Seven gears in each robot wrist drive are pressed and keyed on 15 mm shaft ends. Each needs a part under its end screw that stops it from walking off. One design should serve all seven places; that makes 2100 a year.

- Gear bore 15 mm, with a keyway 2.3 mm deep. The shaft ends 0.5 mm inside the gear's face.
- The screw is an M5 button head, 9.5 mm across and 2.75 mm high.
- In some places two such shafts meet at a right angle. Each gear's face is then 14 mm from the point where the axes cross, and the two screwed ends must not touch as they turn.
- In another place the end turns in a round recess of 24 mm diameter, whose floor is 9 mm from the gear's face.
- Everything runs in grease.

The part is a thick washer, and the right-angled pairs set its size. It has to reach past the 15 mm bore, yet two of them come close together at the crossing.

At 19 mm diameter it bears on a 2 mm wide ring of the gear. At 3 mm thick its outer corner is 9.5 mm from its own axis and 11 mm from the crossing point. The other washer's corner mirrors that, so the two pass with about 2.1 mm between them. In the recess there are 2.5 mm to spare at the side and 3.2 mm over the screw head.

The 3 mm also keep it flat, since the shaft stops short and only the gear supports it. The hole is 5.5 mm, the usual clearance for M5.

Both faces are plain, so it fits either way round. It is turned and parted off C45 bar and tumbled, which suits one small piece made by the thousand.

The part in CadQuery (millimetres):

```python
"""Shaft washer."""

import cadquery as cq

CLEARANCE = {3: 3.4, 4: 4.5, 5: 5.5, 6: 6.6, 8: 9, 10: 11, 12: 13.5, 16: 17.5}


def end_washer(d, thickness, screw):
    return cq.Workplane("XY").circle(d / 2).circle(CLEARANCE[screw] / 2).extrude(thickness)


END_SCREW = 5
SHAFT_WASHER = end_washer(19, 3, END_SCREW)

result = SHAFT_WASHER
```
